A transport robot's front deck is a 3 mm plastic skin on a 4 mm aluminium plate, and people will step on it. Four of these parts hold that plate up from the steel base, whose underside is the datum: the base is 5 mm thick, and the aluminium plate's underside lies 155 mm above the datum. Nothing may project below the base. One M5 × 16 screw from above passes skin and plate at each support. A foot can put its whole 800 N on one support. Two of the four also pass through a thin steel stay that is welded round them, and whose hole follows this part. Yearly need: 2,000.

Only length and a thread matter here, so the post is 10 mm round S355 bar, sawn to 155 mm and tapped at one end. It stands in a hole through the base and is plug welded from below, flush with the underside. That makes the sawn length set the deck's height directly.

The thread decides the diameter, not buckling. As a free-standing column 150 mm long, a 10 mm bar carries π² × 210,000 × 491 / (4 × 150²) = 11 kN, fourteen times the foot. The spare strength covers steps that land off centre, and 10 mm leaves 2.5 mm of wall round the thread.

The M5 thread is 11 mm deep. Skin and plate take 7 mm of the 16 mm screw, so 9 mm engage and the screw cannot bottom. The drilled hole runs on 2.4 mm for the tap's lead.

CAD program (FreeCAD, mm):

```python
"""Tread post."""

import FreeCAD as App
import Part
from FreeCAD import Vector

SKIN = 3
FRONT_DROP = 30  # the front deck lies this much lower than the rear one
LEAN_ROWS = [(148, 467.5, 188, 327.5, 3), (165, 467, 196, 326.5, 8), (182, 466.5, 219, 324, 14), (199, 466, 256, 320, 22)]
SHOULDER_ROWS = [LEAN_ROWS[-1], (205, 463.5, 264, 316, 38), (210, 457, 264, 308, 66), (212, 447, 258, 298, 90)]
DECK_Z = SHOULDER_ROWS[-1][0]
TREAD_T = 4
TREAD_Z = DECK_Z - FRONT_DROP - SKIN - TREAD_T
POST_D = 10
GROUND = 20
PITCH = {3: 0.5, 4: 0.7, 5: 0.8, 6: 1, 8: 1.25, 12: 1.75}
TAP_DRILL = {3: 2.5, 4: 3.3, 5: 4.2, 6: 5, 8: 6.8, 12: 10.2}


def cut_holes(part, wanted):
    """Cuts blind tapped holes, given as (centre of the mouth, thread, depth), down into the part. Threads stand at their major diameter."""
    down = Vector(0, 0, -1)
    for mouth, size, depth in wanted:
        part = part.cut(Part.makeCylinder(size / 2, depth, mouth, down))
        part = part.cut(Part.makeCylinder(TAP_DRILL[size] / 2, depth + 3 * PITCH[size], mouth, down))
    return part


TREAD_POST_L = TREAD_Z - GROUND


def post_holes(length):
    return [(Vector(0, 0, length), 5, 11)]


length = TREAD_POST_L

rod = Part.makeCylinder(POST_D / 2, length)
rod = cut_holes(rod, post_holes(length))

result = rod
Part.show(result)
```
